Cables run loose inside a drone's tubular arm, with spare length near the hinge for folding. Something in the tube must keep that folding movement from reaching the plugs at the motor end.

- Tube: 42.05 mm bore, smooth aluminium.
- Passing through: a cable bundle of 9.5 mm and, in rear arms only, a spray hose of 10 mm outside diameter. The cable's plugs at the airframe end are fitted only after it has been threaded through.
- The hose must still slide lengthwise by hand during assembly.
- Cable and hose must not rub on each other.
- It is pushed in from the open end together with the cable, and stays put without fasteners.
- One part for front and rear arms.
- Vibration, 0 to 45 °C, some damp and crop chemicals.
- 80,000 needed a year.

A soft disc that is slightly too large for the tube needs no fastener. I cut it from 6 mm EPDM sheet on a steel-rule die; the shape is flat, so a rubber mould would gain nothing.

The disc is 43.05 mm across, 1 mm over the bore, and holds by its own squeeze. Two round holes lie 10 mm to either side of the middle. The one for the cable is 9.5 mm and the one for the hose 10 mm, both at the size of what they carry. The disc's squeeze closes them lightly, so the cable is gripped, while the hose can still be drawn through by hand when it is connected.

Between the holes 10.25 mm of rubber keeps hose and cable apart, and at least 6.5 mm is left toward the tube. In a front arm the hose's hole simply stays open.

The part in FreeCAD (millimetres):

```python
"""Cable bung. Grips the cable and the hose inside an arm."""

import FreeCAD as App
import Part
from FreeCAD import Vector

TUBE_D, TUBE_WALL = 44.45, 1.2
BUNG_T = 6
BUNG_OFFSET = 10
BUNDLE_D = 9.5
HOSE_D = 10

bung = Part.makeCylinder((TUBE_D - 2 * TUBE_WALL + 1) / 2, BUNG_T)
bundle_hole = Part.makeCylinder(BUNDLE_D / 2, BUNG_T, Vector(BUNG_OFFSET, 0, 0))
hose_hole = Part.makeCylinder(HOSE_D / 2, BUNG_T, Vector(-BUNG_OFFSET, 0, 0))

result = bung.cut([bundle_hole, hose_hole])
Part.show(result)
```
